- Four of these hold the two plates of a small quadcopter 35 mm apart.
- Below, a countersunk M3 screw enters 5.1 mm. Above, an M3 screw enters 6.5 mm at the front and 4.3 mm at the rear; one part must serve all places.
- Printed nylon mounts slide down over the outside and must grip anywhere along it. Their ribs are reamed to 4.96 mm and want 0.04 mm of interference.
- Crash load: about 75 N sideways from everything at the top, shared by the four. That is 50 g, stopped from 10 m/s in 33 mm.
- Used outdoors in dry weather, and taken apart often for repairs.
- 1,200 a year.

The mounts settle the outside: 4.96 mm ribs with 0.04 mm of grip make the post 5 mm. That is a stock bar size, so at 1,200 a year the lathe only has to knurl, skim, chamfer, drill, tap and part off 6061-T6 bar. The knurl raises crests, which are skimmed back to 5 mm, since the mounts slide over them.

- The length is 35 mm, with 0.3 mm chamfers that lead the mounts on.
- A 2.5 mm hole runs right through, which saves weight and is already the tapping size.
- M3 threads go 7.5 mm deep at both ends. That is 1 mm more than the longest screw needs, and the post fits either way up.
- The wall round the thread is 1 mm. With 19 N at one end the stress is 19 x 35 / 10.7 = 62 MPa, about a quarter of the yield strength of 6061-T6, so size is set by the threads and not by the load.

The model, in build123d:

```python
"""Post. Knurled outside and sized over its crests, drilled through, and tapped M3 at both ends."""

from build123d import *

M3 = 3
M3_PITCH = 0.5
POST_D, POST_L = 5, 35
POST_THREAD = 7.5
POST_CHAMFER = 0.3
UP = (Align.CENTER, Align.CENTER, Align.MIN)
BELOW = Rot(180, 0, 0)

with BuildPart() as post:
    Cylinder(POST_D / 2, POST_L, align=UP)
    chamfer(post.edges().filter_by(GeomType.CIRCLE), POST_CHAMFER)
    Hole((M3 - M3_PITCH) / 2)
    with Locations(BELOW, Pos(0, 0, POST_L)):
        Hole(M3 / 2, POST_THREAD)

result = post.part
```
